Design the cover that closes a three-pole 160 A breaker and keeps the live mechanism shut in when the face cover is off. Sizes in mm: z from the panel, x and y from the centre, line end +y.
- Base: 107 x 165, seam z 48. Arc chambers rise to z 56, 24.4 wide, y 27.5 to 59.3, at x 0, ±35. Panel screws (±17.5, ±63), in collars 8.2 across that rise to z 54. Cover screws ST2.9 (±50, ±55), (±17.5, ±72). Lugs 18 x 1.6 at both sides, y 0, rise to z 59. Ribs 1.6 wide at x ±20.6 rise to z 50.5, from y −56 to −36, −28 to −15.4 and −0.7 to 27.3. In the centre pole two shields, 1.6 thick at y 28.4, rise to z 66 within x ±11.2.
- Handle: skirt 22 wide, radius 45 about y 0.5, z 35. Stop it 20.8° toward line, 6.9° toward load, at 120 N. It rests 12° toward line when tripped, 4.9° toward load when off; its end is 63 from the pivot.
- Mechanism: centre pole, 35 wide, rises to z 74.5 between y −21 and 20.
- Crossbar: 12 journals at x ±19.75, y −8, z 20. Opened, it stops in the outer poles at y 5.6, z 33.7, sloping 24°.
- Trip bar: 4 journals, y −32, z 48. In each pole its paddle, a bimetal and the bimetal's screw, 12 wide, rise to z 62.5 between y −56 and −29, and must swing freely.
- Button: (−46.5, −17), collar 6.8, stem 3, stroke 3.5.
- Face cover: seats at z 66, screws (±44.5, ±42.5).
- Terminal bolts: y ±72.5, washers 16.
- Two accessories, 22 x 28 x 14.
On, off and tripped must be readable. No mould slides. 200,000 yearly.

Compression-moulded BMC insulates and stands the arc chambers below. All hollows open toward the front or the back, so the mould needs no slides.

A surround of 26.5 x 54 mm rises to z 82 over the handle. Its 16.5 x 31.5 mm window stops the handle at both ends, and the marks for on, tripped and off are sunk 0.3 mm beside it, at y 20.5, 12 and −4. Seen from the front, the handle's end stands at y 22.9, 13.6 and −4.9, each time nearest its own mark. Marks at y 16.5 for on and 9 for tripped would mislead, as the tripped handle's end would stand nearer the on mark. The vault beneath has a radius of 45.3 mm, which leaves the skirt 0.3 mm.

Caps reach down from the seam and hold the crossbar's journals in their saddles. Two ribs in the outer poles end in faces sloping 24°, so the opened crossbar lands flat on them.

The accessory pockets measure at least 24.6 x 31.6 x 16 mm. Their floors are 2 mm thick and closed but for a 3.4 mm hole in each, which a captive insulating plunger fills, so accessories can be fitted without uncovering live parts. Without the plunger an auxiliary switch would have no link to the contacts. The holes stand at (±41.5, 10), in bosses down to z 40 that keep 0.8 mm from the side of the 5 mm contact arm, which a short circuit throws up past them.

Under the plunger the opening crossbar rises by 8.7 mm, from z 27 to 35.7. All of that would run far into a 14 mm accessory, so the plunger's tip hangs at z 32.7 and only the last 3 mm lift it. Welded contacts therefore can't report off. The switch's own spring pushes the plunger back. The plunger is a new piece, asked of the accessories' designer: PBT, 3 mm thick, 17.3 mm long under a head of 5 x 1 mm, with a rounded tip. Its split end snaps in from the front, with barbs 3.6 mm across that reach no more than 3 mm up from the tip, so they stay below the boss when lifted.

The button's stepped bore guides both collar and stem. Pockets about 20.5 mm wide leave each terminal bolt and its washer open to a key.

The model, in CadQuery:

```python
"""Middle cover."""

from math import cos, radians, sin, tan
import cadquery as cq

WIDTH, LENGTH, PITCH = 107, 165, 35
SEAM, DECK, FACE, SURROUND_TOP, DEPTH = 48, 66, 79, 82, 98  # depths
DRAFT, SHUT_OFF, WALL, PLAY, DECK_R = 0.6, 3, 2, 0.2, 0.5
CEILING = 63.5
CENTRE_ROOM = 36
SIDE_ROOM = 27
ARC_ROOM = 20.4
CHANNEL = 18.8
ROOM_FROM, ROOM_TO, ARC_FROM, ARC_TO, ARC_TOP, ARC_WALL = -50, 27.5, 29.3, 57.8, 56, 2
POCKET_Y, POCKET_W, STEP_Y, STEP_Z = 63, 20.8, 67, 56
LUG_Y, LUG_W = 59.3, 26  # for lugs and bars 25 wide that end 12.5 beyond the bolt
MOUNT_Y = 63
MOUNT_WELL = 8.8
SCREW_SEAT = 62
FACE_SEAT = 75.5
PILOT = 2.6
CLEAR = 3.3
SURROUND = (26.5, 54)
WINDOW = (16.5, 31.5)
WINDOW_Y = 6.5
MARK_X = 11
MARK_ON = 20.5  # each mark is the nearest to the handle's end, seen from the front
MARK_TRIPPED = 12
MARK_OFF = -4
FACE_SCREW_AT, SIDE_SCREW_AT, END_SCREW_Y = (44.5, 42.5), (50, 55), 72
SIDE_LUG, SIDE_LUG_TOP, SIDE_SLOT_Y = (1.6, 18), 59, 24
ACCESSORY, ACCESSORY_Y = (25, 32), 5
PLUNGER, PLUNGER_HOLE = (41.5, 10), 3.4  # links an accessory to the crossbar, beside the contact arm
GUIDE_D, GUIDE_END = 6.4, 40
LAPS = ((13.3, 28), (-21.7, 12.6), (-46, 20))  # ribs across the seam between poles: middle and length
BUTTON = (-46.5, -17)
BUTTON_H = 4
STEM_D = 3
COLLAR_D = 6.8
COLLAR_T = 1.2
BUTTON_STROKE = 3.5
BUTTON_SEAT = 61
CLIP_SEAT = 56
PAD_Z = 23
PAD_END = 82
TIP_Y = 40.5
PLATE_W = 15.6
BAR_AT = -8 + 20j
LEVER_AT = 0.5 + 35j
CRANK = 18
SKIRT_R = 45
SKIRT_W = 22
OPEN = 24
JOURNAL = 12
BEAM = 14
TRIP_AT = -32 + SEAM * 1j
TRIP_JOURNAL = 4


def turned(point, angle):
    return point * complex(cos(radians(angle)), sin(radians(angle)))


def yz(point):
    return point.real, point.imag


def four(x, y):
    return [(i * x, j * y) for j in (1, -1) for i in (-1, 1)]


def two(x, y):
    return [(-x, y), (x, y)]


def poles(*ys):
    return [(x, y) for y in ys for x in POLES]


POLES = (-PITCH, 0, PITCH)
PARTITION_T = PITCH - (CENTRE_ROOM + SIDE_ROOM) / 2
PARTITION_X = (CENTRE_ROOM + PARTITION_T) / 2
MOUNTS, FACE_SCREWS = four(PITCH / 2, MOUNT_Y), four(*FACE_SCREW_AT)
SIDE_SCREWS, END_SCREWS = four(*SIDE_SCREW_AT), four(PITCH / 2, END_SCREW_Y)
COLLAR_Z = FACE + PLAY - BUTTON_H - COLLAR_T
LANDING_AT = BAR_AT + turned(complex(CRANK, BEAM / 2), OPEN)


def copies(solid, places, angle=0):
    """The solid at each of the places, turned by the angle."""
    solids = [solid.moved(cq.Location((x, y, 0), (0, 0, 1), angle)) for x, y in places]
    return cq.Workplane(obj=cq.Compound.makeCompound(solids))


def slab(places, w, l, z0, z1, r=0):
    """Blocks of w x l at z0 that narrow by the draft toward z1."""
    plane = cq.Plane((0, 0, z0), (1, 0, 0), (0, 0, z1 - z0))
    outline = cq.Sketch().rect(w, l)
    if r:
        outline = outline.vertices().fillet(r)
    block = cq.Workplane(plane).placeSketch(outline).extrude(abs(z1 - z0), taper=DRAFT)
    return copies(block.solids().val(), places)


def groove(places, w, l, z0, z1, r=0):
    """Cuts of w x l at z0 that widen by the draft toward z1."""
    more = abs(z1 - z0) * tan(radians(DRAFT))
    return slab(places, w + 2 * more, l + 2 * more, z1, z0, r and r + more)


def mouths(places, angle, w, z0, z1):
    """Mouths of notches that are w wide at z0 and open toward +y, turned by the angle. A slim bevel, which runs out
    at z1, leans their edges so that the mould's halves shut on each other at SHUT_OFF"""
    inset, lean = (abs(z1 - z0) * tan(radians(slope)) for slope in (DRAFT, SHUT_OFF))
    outlines = []
    for z, x, y, end in ((z0, w / 2 - inset + lean, 0, 6 + lean), (z1, w / 2 - inset, -inset, 6)):
        points = [(x - WALL, y - WALL), (x, y), (x, end), (-x, end), (-x, y), (WALL - x, y - WALL)]
        outlines.append(cq.Wire.makePolygon([cq.Vector(px, py, z) for px, py in points], close=True))
    return copies(cq.Solid.makeLoft(outlines, True), places, angle)


def post(places, d, z0, z1):
    """Round bosses or cored holes, d across at z0."""
    height = abs(z1 - z0)
    d1 = d - 2 * height * tan(radians(DRAFT))
    cone = cq.Solid.makeCone(d / 2, d1 / 2, height, cq.Vector(0, 0, z0), cq.Vector(0, 0, z1 - z0))
    return copies(cone, places)


def cross(point, d, length=WIDTH):
    """A hole or journal along x."""
    return cq.Workplane("YZ", origin=(-length / 2, *yz(point))).circle(d / 2).extrude(length)


def end_grooves(z):
    """The grooves that base and middle cover share, from the seam to z."""
    return (
        groove(four(PITCH / 2, LENGTH / 2 - 3.8), 4.2, 4, SEAM, z, 1.8)  # keyholes for phase barriers
        .union(groove(four(PITCH / 2, LENGTH / 2), 2.4, 6, SEAM, z))
        .union(groove(four(WIDTH / 2, LENGTH / 2 - 3.7), 3.4, 2.4, SEAM, z, 1.1))  # grooves for terminal shrouds
        .union(groove(four(WIDTH / 2, LENGTH / 2), 2, 7, SEAM, z))
    )


def chambers(z):
    middle, length = (ROOM_FROM + ROOM_TO) / 2, ROOM_TO - ROOM_FROM
    return slab([(0, middle)], CENTRE_ROOM, length, SEAM, z, 1).union(
        slab(two(PITCH, middle), SIDE_ROOM, length, SEAM, z, 1)
    )


def terminal_rooms(w, y, z, r):
    load, line = (slab(*run(w, way * y, way * (LENGTH / 2 + 4)), SEAM, z, r) for way in (-1, 1))
    return line.union(load)


def run(w, y0, y1):
    """Places, width and length of a block in each pole, from y0 to y1."""
    return poles((y0 + y1) / 2), w, abs(y1 - y0)


def arch(width, radius, z, top=DEPTH, length=LENGTH):
    """The vault over the handle's skirt."""
    return slab([(0, LEVER_AT.real)], width, length, z, top).intersect(cross(LEVER_AT, 2 * radius))


def cover_rooms():
    return (
        chambers(CEILING)
        .union(slab(*run(ARC_ROOM + 2 * ARC_WALL + 0.3, ROOM_TO - 2, LUG_Y + PLAY), SEAM, ARC_TOP + PLAY))
        .cut(slab(*run(CHANNEL - 0.6, ARC_TO, POCKET_Y), ARC_TOP + PLAY, SEAM))  # lintels over the vents
        .union(slab(*run(CHANNEL, TIP_Y, STEP_Y - 1), SEAM, ARC_TOP - 3))  # vents
        .union(slab(*run(PLATE_W - 1, ARC_FROM + 2, ARC_TO - 3), SEAM, CEILING, 1))
        .union(slab(*run(CHANNEL, ROOM_FROM + 2, WALL - POCKET_Y), SEAM, CEILING))
        # backs of the accessory pockets
        .cut(slab(two(PITCH, ACCESSORY_Y), SIDE_ROOM + 2, ACCESSORY[1] + 5, CEILING, SEAM))
        .cut(slab([(BUTTON[0] - 1, BUTTON[1] + 1)], 11, 11, CEILING, CLIP_SEAT, 4))
        .union(post([BUTTON], 6.7, SEAM, CLIP_SEAT))
        .union(arch(CENTRE_ROOM, SKIRT_R + 0.3, SEAM, FACE - WALL - 1.7, 48))
        .union(arch(SKIRT_W + 1.2, SKIRT_R + 0.3, ARC_TOP))
        .union(terminal_rooms(POCKET_W, POCKET_Y, DECK, 2.5))
        .union(terminal_rooms(LUG_W, STEP_Y, STEP_Z, 1))
        .union(slab(two(WIDTH / 2, 0), 2 * (SIDE_LUG[0] + 0.1), SIDE_LUG[1] + 2 * PLAY, SEAM, SIDE_LUG_TOP + PLAY))
    )


def cover_mouths():
    wedges = cq.Workplane()
    for w, z in ((LUG_W, STEP_Z), (POCKET_W, DECK - DECK_R)):
        wedges = wedges.union(mouths(poles(LENGTH / 2), 0, w, SEAM, z))
        wedges = wedges.union(mouths(poles(-LENGTH / 2), 180, w, SEAM, z))
    for side in (1, -1):
        wedges = wedges.union(
            mouths([(side * WIDTH / 2, 0)], -90 * side, SIDE_LUG[1] + 2 * PLAY, SEAM, SIDE_LUG_TOP + PLAY)
        )
    return wedges


rooms = cover_rooms()

cover = slab([(0, 0)], WIDTH, LENGTH, SEAM, DECK).cut(
    slab(four(PITCH / 2, MOUNT_Y + 10.3), 9.4, 30, DECK, SCREW_SEAT, 4.6)
)
floors = cq.selectors.BoxSelector((-WIDTH, -PAD_END, SCREW_SEAT - 0.01), (WIDTH, PAD_END, SCREW_SEAT + 0.01))
cover = (
    cover.edges(floors)
    .fillet(1.5)
    .cut(slab(four(SIDE_SCREW_AT[0] + 5, SIDE_SCREW_AT[1]), 17.4, 7.4, DECK, SCREW_SEAT, 3.6))
    .cut(rooms)
)
cover = cover.newObject(cover.faces(">Z").val().outerWire().Edges()).fillet(DECK_R)
cover = cover.cut(cover_mouths()).cut(end_grooves(DECK))

# the tower over the mechanism
tower = (
    slab([(0, 0)], CENTRE_ROOM + 2 * WALL, SURROUND[1] + 2, DECK, FACE - WALL - PLAY, 2)
    .union(arch(SKIRT_W + 4, SKIRT_R + 1.9, DECK))
    .union(slab([(0, 0)], *SURROUND, FACE - WALL - PLAY, SURROUND_TOP, 4.5))
    .faces(">Z")
    .edges()
    .fillet(0.8)
    .cut(slab([(0, WINDOW_Y)], *WINDOW, SURROUND_TOP, DECK, 1.5))
)
tower = tower.newObject(tower.faces(">Z").val().innerWires()[0].Edges()).chamfer(0.9)
cover = cover.union(tower.cut(rooms))

# the marks that the handle is read by
marks = (
    cq.Workplane("XY", origin=(MARK_X, 0, SURROUND_TOP))
    .moveTo(0, MARK_ON)
    .rect(0.7, 3.5)
    .moveTo(0, MARK_TRIPPED)
    .rect(2.2, 0.7)
    .moveTo(0, MARK_OFF)
    .circle(1.1)
    .circle(0.5)
    .extrude(-0.3)
)

# ribs on which the opening crossbar lands
landing = cq.Plane((0, *yz(LANDING_AT)), (1, 0, 0), (0, *yz(turned(1j, OPEN))))
ribs = slab(two(PITCH, LANDING_AT.real), SIDE_ROOM - 1, 5, SEAM, BAR_AT.imag).intersect(
    cq.Workplane(landing).rect(WIDTH, WIDTH).extrude(WIDTH)
)

cover = (
    cover.cut(marks)
    # tongues shut the load end down to the lugs
    .union(slab(*run(LUG_W - 0.5, WALL - POCKET_Y, -POCKET_Y), SEAM, PAD_Z + 8))
    # caps on the crossbar
    .union(slab(two(PARTITION_X, BAR_AT.real), PARTITION_T, JOURNAL + 0.9, SEAM, BAR_AT.imag + 3))
    .cut(cross(BAR_AT, JOURNAL + 0.3))
    .union(ribs)
    .union(post(two(*PLUNGER), GUIDE_D, SEAM, GUIDE_END))  # guides the accessories' plungers
    .cut(cross(TRIP_AT, TRIP_JOURNAL + 0.3, 2 * PITCH))
)
for y, length in LAPS:
    cover = cover.cut(slab(two(PARTITION_X + 0.95, y), 2.2, length + 0.5, SEAM, SEAM + 2.8))
cover = (
    cover.cut(slab(four(WIDTH / 2, SIDE_SLOT_Y), 2.4, 2, DECK, SEAM + 6))
    .cut(slab(two(PITCH + 1.5, ACCESSORY_Y), *ACCESSORY, DECK, SEAM + WALL, 1.5))  # accessory pockets
    .cut(post(two(*PLUNGER), PLUNGER_HOLE, SEAM + WALL, GUIDE_END))
    .cut(post(MOUNTS, MOUNT_WELL, DECK, SEAM))
    .cut(post(SIDE_SCREWS + END_SCREWS, CLEAR + 0.2, SCREW_SEAT, SEAM))
    .union(post(FACE_SCREWS, 7.5, DECK, FACE_SEAT - WALL))
    .cut(post(FACE_SCREWS, PILOT, FACE_SEAT - WALL, DECK - 0.8))
    # guides the button's collar
    .union(slab([(BUTTON[0] + 0.8, BUTTON[1])], 11, 11, DECK, COLLAR_Z + COLLAR_T + 0.5, 4))
    .cut(post([BUTTON], COLLAR_D + 0.35, FACE - WALL, COLLAR_Z - BUTTON_STROKE))
    .cut(post([BUTTON], 5.8, FACE, BUTTON_SEAT))
    .cut(post([BUTTON], STEM_D + 0.35, BUTTON_SEAT, CLIP_SEAT))
)

result = cover
```
